- Keeps dust and oil mist out of a robot's pedestal, behind the panel with its connectors.
- It is clamped between a flat steel panel, 3 thick, and a milled iron land.
- Panel: 170 x 320, corners R10. Window in the land: 138 x 288, corners R12, on the same centre.
- Twelve M5 screws, measured from the centre: x = ±77 at y = -152, -76, 0, 76 and 152, and x = 0 at y = ±152.
- The panel is taken off for service and put back.
- 200 a year.

Oil mist decides the material: NBR withstands it. With flat faces on both sides, a sheet gasket is enough, and a laser cuts it without a die at 200 a year.

The screws are up to 77 apart and the panel is only 3 thick, so it would bow over a hard or thick seal. I use soft rubber of 50 Shore A, 1 thick. It is squeezed to 0.85, which takes up small unevenness at a low clamping force.

The gasket fills the whole 16 wide land rather than a narrow strip inside the screws. The panel then lies flat and can't tip over an edge when the screws are tightened. The 5.5 holes sit in the middle of the land, with at least 4.4 of rubber on every side, so each screw is sealed round. The screws also hold the loose frame in place while the panel goes on.

The part in CadQuery (millimetres):

```python
"""Connector panel gasket."""

import cadquery as cq

GASKET = 1

PANEL_SCREW_CLEAR = 5.5
PANEL_LAND = 16

PANEL_W = 170
PANEL_H = 320
PANEL_CORNER = 10
PANEL_SCREWS = [*((x, y) for x in (-77, 77) for y in (-152, -76, 0, 76, 152)), (0, -152), (0, 152)]


def panel_outline(inset=0):
    """With an inset, its window's."""
    corner = PANEL_CORNER + (2 if inset else 0)
    return (
        cq.Workplane("XY")
        .rect(PANEL_W - 2 * inset, PANEL_H - 2 * inset)
        .extrude(GASKET)
        .edges("|Z")
        .fillet(corner)
    )


def panel_blank():
    screws = cq.Workplane("XY").pushPoints(PANEL_SCREWS).circle(PANEL_SCREW_CLEAR / 2).extrude(GASKET)
    return panel_outline().cut(screws)


gasket = panel_blank().cut(panel_outline(PANEL_LAND))

result = gasket
```
